This link joins a welding robot's forearm tube to its wrist, and houses two motors with their belts.

Datum: centre of the tube's end face; x forward, y left, z up.
- Tube: 96 mm recess, 5 mm deep; M8 positions at y, z = ±50 mm, the lower pair threaded, the upper pair open for screws from behind; 5 mm dowel at z = −56.
- Wrist reducer: axis along y at x = 389, z = 0; seat at y = −83; 68 mm pilot; eight M3 on an 80 mm circle.
- Motors, 40 mm square and 112 mm long, parallel to the reducer: (x, z) = (110, 50) and (49, 42). Their belts run outside y = −91. Each motor hangs on a plate with two M5 screws, 35 mm above and below its shaft; the plates seat at y = −91 and −106 respectively. The motors' leads come from the tube in a 12 mm sleeve, through an M20 × 1.5 gland at y = −20, z = 20.
- A 30 mm torch cable enters at y = 0, z = −13 and must leave before the wrist, kept apart from the motors.
- Stay between y = −150 and 80.
- Load: 11 kg about 100 mm beyond the reducer axis, thrown sideways at 3 g.

400 a year, amid spatter.

Motor room, cable passage and belt trough in one piece call for cores. At 400 a year that means sand casting, in A356 to keep the arm's end light.

A box with 7 mm walls carries the motors. A 5 mm partition separates them from the cable, which leaves through a slanted mouth about 100 mm from the tube. From there only a one-sided channel runs on to the reducer. Its floor is 7 mm thick, and its open side, at y = −133, gives access to the belts and takes a flat cover.

The sideways throw bends the channel hardest where it meets the box. There the floor thickens by 12 mm, tapering away over 84 mm. I estimate 25 to 40 MPa at that corner, still to be tested.

The 13 mm end flange has threads for the upper screws, whose heads would otherwise lie inside the motor room. The lower screws go in from the beam's side. Round the reducer the floor is 12 mm thick, for the M3 threads.

The model, in build123d:

```python
"""Wrist beam. Here x counts from the elbow axis: the centre of the tube's end face, the brief's datum, lies at x = 655. J5 tilts the wrist, and J6 turns the tool flange."""

import math
from bisect import bisect
from collections import namedtuple
from functools import cache
from itertools import accumulate
from build123d import *

FOREARM_LENGTH = 1044  # along x, from the elbow axis to the wrist centre
STOCK = 3  # machining stock on castings
DRAFT = 1.2
LEAD = 0.8  # lead-in of milled seats
FIT = 0.03
PITCH = {3: 0.5, 4: 0.7, 5: 0.8, 6: 1, 8: 1.25, 10: 1.5, 12: 1.75}
CLEAR = {3: 3.4, 4: 4.5, 5: 5.5, 6: 6.6, 8: 9, 10: 11, 12: 13.5}
DRILL_POINT, JIG_POINT = 140, 118
AXES = {"X": ((1, 0, 0), (0, 1, 0), (0, 0, 1)), "Y": ((0, 1, 0), (1, 0, 0), (0, 0, 1)), "Z": ((0, 0, 1), (1, 0, 0), (0, 1, 0))}
Flat = namedtuple("Flat", "name way level rim height", defaults=(STOCK + 1,))
Seat = namedtuple("Seat", "name way level d height centre fit", defaults=((0, 0), False))
Boss = namedtuple("Boss", "name way level d height centre")  # a spigot: what stands round it is cut away
Pocket = namedtuple("Pocket", "name way level rim height")
Holes = namedtuple("Holes", "name way level spots d depth kind pitch", defaults=("drill", 0))
ZERO_WIDTH, ZERO_DEPTH = 6, 5  # a gauge key enters both zero slots of an axis when that stands at zero


def polar(radius, angle, centre=(0, 0)):
    return (centre[0] + radius * math.cos(math.radians(angle)), centre[1] + radius * math.sin(math.radians(angle)))


def ring(circle, count, first=0, centre=(0, 0)):
    return [polar(circle / 2, first + 360 * k / count, centre) for k in range(count)]


def corners(u0, u1, v0, v1, r):
    return [(u0 + r, v0 + r, r), (u1 - r, v0 + r, r), (u1 - r, v1 - r, r), (u0 + r, v1 - r, r)]


def zero_slot(axis, way, level, radius, angle, centre=(0, 0)):
    """A notch in the rim of a face that looks toward the next link."""
    floor = level - ZERO_DEPTH if way[0] == "+" else level + ZERO_DEPTH
    return Pocket(f"{axis} zero slot", way, floor, [(*polar(radius + out, angle, centre), ZERO_WIDTH / 2) for out in (-3, 5)], ZERO_DEPTH + 1)


def at(way, level, centre=(0, 0), turn=0):
    """The plane at that level which looks along way; its x lies turn degrees from u toward v."""
    n, u, v = (Vector(a) for a in AXES[way[1]])
    along_u, along_v = polar(1, turn)
    return Plane(n * level + u * centre[0] + v * centre[1], u * along_u + v * along_v, n if way[0] == "+" else -n)


def wrapped(rim, grow=0):
    """The face whose edge runs anticlockwise round the circles (u, v, r); a negative r is a hollow corner."""
    rim = [(u, v, r + grow) for u, v, r in rim]
    if len(rim) == 1:
        return Face(Wire.make_circle(rim[0][2], at("+Z", 0, rim[0])))
    normals = [math.degrees(math.atan2(b[1] - a[1], b[0] - a[0]) - math.acos((a[2] - b[2]) / math.dist(a[:2], b[:2]))) for a, b in zip(rim, rim[1:] + rim[:1])]
    edges = []
    for k, (a, b) in enumerate(zip(rim, rim[1:] + rim[:1])):
        come, go = normals[k - 1], normals[k]
        sweep = (go - come) % 360 if a[2] > 0 else -((come - go) % 360)
        edges.append(Edge.make_three_point_arc(*(polar(a[2], come + sweep * f, a) for f in (0, 0.5, 1))))
        edges.append(Edge.make_line(polar(a[2], go, a), polar(b[2], go, b)))
    return Face(Wire(edges))


def prism(axis, rim, start, end, grow=0, edges=(0, 0), draft=0):
    """The rim extruded along an axis from start to end, with these edge radii there, and narrowing by draft."""
    plane = at("-Y" if axis == "Y" else "+" + axis, start)
    way = Vector(AXES[axis][0]) * math.copysign(1, end - start)
    outline = plane * wrapped(rim, grow)
    with BuildPart() as block:
        extrude(outline if outline.normal_at().dot(way) > 0 else -outline, amount=abs(end - start), taper=draft)
        for radius, side in zip(edges, (0, -1)):
            if radius:
                fillet(block.faces().sort_by(Axis((0, 0, 0), way))[side].edges(), radius)
    return block.solid()


def rod(axis, centre, d, start, end, **shape):
    return prism(axis, [(*centre, d / 2)], start, end, **shape)


def revolved(axis, profile, centre=(0, 0)):
    """A round body from its half section: corners (radius, level), or (radius, level, rounding)."""
    with BuildPart() as part:
        with BuildSketch(Plane.XZ) as half:
            Polygon(*[p[:2] for p in profile], align=None)
            for p in profile:
                if len(p) > 2:
                    fillet(half.vertices().sort_by_distance((p[0], p[1], 0))[0], p[2])
        revolve(axis=Axis.Z)
    return at("+" + axis, 0, centre) * part.solid()


def tap_drill(holes):
    """Diameter and depth of the hole under a thread."""
    pitch = holes.pitch or PITCH[holes.d]
    return {8: 6.8, 12: 10.2}.get(holes.d, holes.d - pitch) if not holes.pitch else holes.d - pitch, holes.depth + 2 * pitch


def cutters(feature):
    """The room that a machined feature takes."""
    sign = 1 if feature.way[0] == "+" else -1
    if isinstance(feature, (Flat, Pocket)):
        return [prism(feature.way[1], feature.rim, feature.level, feature.level + sign * feature.height)]
    r = feature.d / 2
    if isinstance(feature, Boss):
        top = feature.height
        return [at(feature.way, feature.level, feature.centre) * revolved("Z", [(r, 0), (r + 50, 0), (r + 50, top + STOCK + 1), (r - LEAD, top + STOCK + 1), (r - LEAD, top), (r, top - LEAD)])]
    if isinstance(feature, Seat):
        mouth = [(r, feature.height - LEAD), (r + LEAD, feature.height)] if feature.fit else [(r, feature.height)]
        return [at(feature.way, feature.level, feature.centre) * revolved("Z", [(0, 0), (r, 0), *mouth, (0, feature.height)])]
    side, point = [(r, 0), (r, -feature.depth)], 0
    if feature.kind == "tap":
        d, depth = tap_drill(feature)
        side += [(d / 2, -feature.depth), (d / 2, -depth)]
    if feature.kind in ("tap", "blind ream", "dimple"):
        point = side[-1][0] / math.tan(math.radians(JIG_POINT if feature.kind == "dimple" else DRILL_POINT) / 2)
    hole = revolved("Z", [(0, 0), *side, (0, side[-1][1] - point)])
    return [at(feature.way, feature.level, spot) * hole for spot in feature.spots]


def machine(features):
    """Cuts the features out of the part that is being built."""
    for feature in features:
        add(cutters(feature), mode=Mode.SUBTRACT, clean=False)


def section(x, y0, y1, z0, z1, above, below, mid):
    """The outline across a sculpted link: y0 to y1 wide at height mid, z0 to z1 high; above and below say how full it is, 2 an ellipse, 6 nearly square."""
    y, half, edges = (y0 + y1) / 2, (y1 - y0) / 2, []
    for high, power in ((z1 - mid, above), (z0 - mid, below)):
        lean = math.tan(math.radians(2 * DRAFT)) * abs(high)
        turns = [k * math.pi / 400 for k in range(401)]
        rise = [abs(math.sin(t)) ** (2 / power) if 0 < k < 400 else 0 for k, t in enumerate(turns)]
        fine = [Vector(x, y + (half - lean * r) * math.copysign(abs(math.cos(t)) ** (2 / power), math.cos(t)), mid + high * r) for t, r in zip(turns, rise)]
        run = [0, *accumulate((b - a).length for a, b in zip(fine, fine[1:]))]
        spots = [(bisect(run, s := run[-1] * k / 12) - 1, s) for k in range(1, 12)]
        points = [fine[0], *(fine[i] + (fine[i + 1] - fine[i]) * ((s - run[i]) / (run[i + 1] - run[i])) for i, s in spots), fine[-1]]
        ways = [Vector(0, -lean, way * high).normalized() * (run[-1] / 12) for way in (1, -1)]
        edges.append(Edge.make_spline(points, ways, parameters=list(range(13)), scale=False))
    return Wire(edges)


def sculpted(rows, fullness, mid, plane, wall=0, span=None, count=12):
    """A smooth solid through rows (x, y0, y1, z0, z1) along the plane's x; with wall, the room inside it over span."""
    rates = [[(v - u) / (b[0] - a[0]) for u, v in zip(a, b)] for a, b in zip(rows, rows[1:])]
    slopes = [rates[0], *([2 * p * q / (p + q) if p * q > 0 else 0 for p, q in zip(a, b)] for a, b in zip(rates, rates[1:])), rates[-1]]
    first, last = span or (rows[0][0], rows[-1][0])
    sections = []
    for i in range(count):
        x = first + (last - first) * i / (count - 1)
        k = min(bisect([row[0] for row in rows], x), len(rows) - 1) - 1
        h = rows[k + 1][0] - rows[k][0]
        t = (x - rows[k][0]) / h
        row = [(1 + 2 * t) * (1 - t) ** 2 * a + t * (1 - t) ** 2 * h * p + t * t * (3 - 2 * t) * b + t * t * (t - 1) * h * q for a, b, p, q in zip(rows[k], rows[k + 1], slopes[k], slopes[k + 1])]
        sections.append(plane * section(x, row[1] + wall, row[2] - wall, row[3] + wall, row[4] - wall, *fullness, mid))
    return Solid.make_loft(sections)


def turned_by(spots, angle, centre=(0, 0)):
    return [polar(math.hypot(*s), math.degrees(math.atan2(s[1], s[0])) + angle, centre) for s in spots]


TUBE_END = 655
PLATE, PLATE_T, BEAM_BOLT = 128, 13, 50  # the square flanges between tube and beam
PLATE_RIM = corners(-PLATE / 2, PLATE / 2, -PLATE / 2, PLATE / 2, 14)
LOWER_BOLTS, UPPER_BOLTS = [[(y, z) for y in (-BEAM_BOLT, BEAM_BOLT)] for z in (-BEAM_BOLT, BEAM_BOLT)]
BEAM_PILOT, BEAM_DOWEL = 96, (0, -56)


def belt_centres(teeth, a, b):
    """The distance at which a belt of so many teeth is taut on two pulleys."""
    spare = BELT_PITCH * (teeth - (a + b) / 2) / 4
    return spare + math.sqrt(spare ** 2 - (BELT_PITCH * (a - b) / math.pi) ** 2 / 8)


BEAM_INNER_Y, BEAM_FLOOR_Y, BEAM_RIM_Y, BEAM_WALL = -83, -91, -133, 5
TIP, TIP_R = (FOREARM_LENGTH, 0), 50
BEAM_RIM = [(674, -4, 12), (800, -76, -60), (*TIP, TIP_R), (800, 44, 60), (674, 78, 12)]
BEAM_SPOTS = [(671, -7), (803, -9), (940, -28), (1087, 0), (952, 62), (818, 94), (671, 81)]
BEAM_BOX_ROWS = [(660, -88, 60, -60, 86), (700, -88, 58, -58, 90), (750, -88, 50, -52, 94), (802, -88, 40, -44, 92)]
HAUNCH_H, HAUNCH_L, HAUNCH_R = 12, 84, 100  # the beam's floor thickens toward the box
BEAM_MOUTH = Plane((798, -60, -25), z_dir=(3, 3, -5))  # the slant on which the torch cable comes out
BELT_PITCH = 3
Belt = namedtuple("Belt", "teeth motor_teeth driven_teeth z seat_y")
BELTS = {"J5": Belt(233, 40, 48, 50, BEAM_FLOOR_Y), "J6": Belt(265, 16, 56, 42, BEAM_FLOOR_Y - 15)}
WRIST_MOTORS = {name: (FOREARM_LENGTH - math.sqrt(belt_centres(*belt[:3]) ** 2 - belt.z ** 2), belt.z) for name, belt in BELTS.items()}
MOTOR_PLATE_HALF = 35
J5_BODY = 68
J5_FLANGE = 90
J5_SPOTS = ring(80, 8, 22.5)
LEAD_GLAND = (-20, 20)
LEAD_WALL_X = TUBE_END + 8
PARTITION_RIM, PARTITION_T = [(620, 17, 10), (750, 97, 90), (620, 177, 10)], 5


def plate_spots(name):
    x, z = WRIST_MOTORS[name]
    return [(x, z - MOTOR_PLATE_HALF), (x, z + MOTOR_PLATE_HALF)]


BEAM_FEATURES = [
    Flat("spigot end", "-X", TUBE_END - 4, [(0, 0, 56)]),
    Boss("spigot", "-X", TUBE_END, BEAM_PILOT - FIT, 4, (0, 0)),
    Holes("upper bolts", "-X", TUBE_END, UPPER_BOLTS, 8, 14, "tap"),
    Holes("lower bolts", "-X", TUBE_END, LOWER_BOLTS, CLEAR[8], PLATE_T + 1),
    Holes("dowel", "-X", TUBE_END, [BEAM_DOWEL], 5, 8, "blind ream"),
    Holes("lead gland", "-X", TUBE_END - 4, [LEAD_GLAND], 20, LEAD_WALL_X - TUBE_END + 4, "through tap", 1.5),
    Flat("cover face", "-Y", BEAM_RIM_Y, corners(650, 1100, -60, 110, 5)),
    Holes("cover screws", "-Y", BEAM_RIM_Y, BEAM_SPOTS, 4, 11, "tap"),
    *[feature for name, belt in BELTS.items() for feature in (
        Pocket(f"{name} plate seat", "-Y", belt.seat_y, corners(WRIST_MOTORS[name][0] - 26, WRIST_MOTORS[name][0] + 26, belt.z - 42, belt.z + 42, 8), STOCK + 1),
        Holes(f"{name} plate screws", "-Y", belt.seat_y, plate_spots(name), 5, 10, "tap"))],
    Flat("J5 face", "+Y", BEAM_INNER_Y, [(*TIP, J5_FLANGE / 2 + 3)]),
    Seat("J5 pilot", "+Y", BEAM_INNER_Y - 14, J5_BODY, 14, TIP, True),
    zero_slot("J5", "+Y", BEAM_INNER_Y, TIP_R + 1, 90, TIP),
    Holes("J5 screws", "+Y", BEAM_INNER_Y, turned_by(J5_SPOTS, 0, TIP), 3, 7.5, "tap"),
]


@cache
def beam_body():
    with BuildPart() as box:  # the wrist motors lie in it, above the torch cable
        add(sculpted(BEAM_BOX_ROWS, (5, 2.4), 8, Plane.XY, count=6))
        split(bisect_by=BEAM_MOUTH, keep=Keep.BOTTOM)
    inner, box_end = BEAM_INNER_Y - 1, BEAM_BOX_ROWS[-1][0]
    with BuildPart() as haunch:
        add(prism("Y", BEAM_RIM, BEAM_RIM_Y - STOCK, inner + HAUNCH_H, draft=DRAFT))
        split(bisect_by=Plane((box_end + HAUNCH_L, inner, 0), z_dir=(HAUNCH_H, HAUNCH_L, 0)), keep=Keep.BOTTOM)
        fillet(haunch.edges().filter_by(Axis.Z).group_by(Axis.Y)[-1].sort_by(Axis.X)[-1], HAUNCH_R)
        fillet([edge for face in haunch.faces() if abs(face.normal_at().Y) < 0.1 for edge in face.edges() if edge.bounding_box().min.Y > BEAM_RIM_Y], 5)
    with BuildPart() as body:
        add(prism("Y", BEAM_RIM, BEAM_RIM_Y - STOCK, inner, edges=(0, 5), draft=DRAFT))
        add(haunch.part)
        add(rod("Y", TIP, J5_FLANGE + 2, BEAM_INNER_Y - 8, BEAM_INNER_Y + STOCK))
        add(box.part)
        add(prism("Y", corners(664, 798, 20, 80, 4), BEAM_INNER_Y - 4, -60))
        add(prism("X", PLATE_RIM, TUBE_END - STOCK, TUBE_END + PLATE_T, grow=2))  # it stands proud of the tube's flange
        add(rod("X", (0, 0), BEAM_PILOT + 2 * STOCK, TUBE_END - 4 - STOCK, TUBE_END))
        add([rod("X", spot, 19, TUBE_END + PLATE_T, 790) for spot in LOWER_BOLTS], mode=Mode.SUBTRACT)
    return body.solid()


@cache
def beam_rooms():
    with BuildPart() as trough:
        add(prism("Y", BEAM_RIM, BEAM_RIM_Y - 15, BEAM_FLOOR_Y, grow=-BEAM_WALL - 1))
        add([rod("Y", spot, 11, BEAM_RIM_Y - 20, BEAM_INNER_Y) for spot in BEAM_SPOTS], mode=Mode.SUBTRACT)
        add(rod("Y", TIP, 100, BEAM_INNER_Y - 12, BEAM_INNER_Y), mode=Mode.SUBTRACT)
        for name, belt in BELTS.items():
            x, z = WRIST_MOTORS[name]
            add(prism("Y", corners(x - 18, x + 18, z - 41, z + 41, 7), belt.seat_y - STOCK, BEAM_INNER_Y), mode=Mode.SUBTRACT)
    with BuildPart() as hollow:
        add(sculpted(BEAM_BOX_ROWS, (5, 2.4), 8, Plane.XY, 7, (TUBE_END + PLATE_T + 2, 795), 5))
        add(prism("X", corners(-100, -74, -70, 110, 2), 650, 810), mode=Mode.SUBTRACT)
        add([rod("X", spot, 30, 650, 810) for spot in LOWER_BOLTS], mode=Mode.SUBTRACT)
        add([rod("X", spot, 18, 650, TUBE_END + 21) for spot in UPPER_BOLTS], mode=Mode.SUBTRACT)
        add(rod("X", (0, 0), 78, LEAD_WALL_X, TUBE_END + 25))
    with BuildPart() as motor_room:
        add(hollow.part)
        split(bisect_by=BEAM_MOUTH.offset(-PARTITION_T), keep=Keep.BOTTOM)
        add(prism("Y", PARTITION_RIM, -100, 100), mode=Mode.INTERSECT)
    with BuildPart() as rooms:
        add(hollow.part)
        add(rod("X", (0, 0), 78, TUBE_END - 25, LEAD_WALL_X))
        add(rod("X", (0, 6), 56, 780, 815))
        extrude(rooms.part & BEAM_MOUTH.offset(-4) * Face.make_rect(400, 400), amount=10, dir=BEAM_MOUTH.z_dir)  # a blunt lip at the mouth
        add(prism("Y", PARTITION_RIM, -100, 100, grow=PARTITION_T), mode=Mode.SUBTRACT)
        add(motor_room.part)
        add(trough.part)
        add([prism("Y", corners(x - 22.5, x + 22.5, z - 30, z + 24, 4), -115, -60) for x, z in WRIST_MOTORS.values()])
        add(rod("Y", TIP, J5_BODY - 2 * STOCK, -105, BEAM_INNER_Y + 15))
    return rooms.part


body = beam_body()
rooms = beam_rooms()
features = BEAM_FEATURES

with BuildPart() as casting:
    add(body)
    add(rooms, mode=Mode.SUBTRACT)
    machine(features)

result = casting.solid()
```
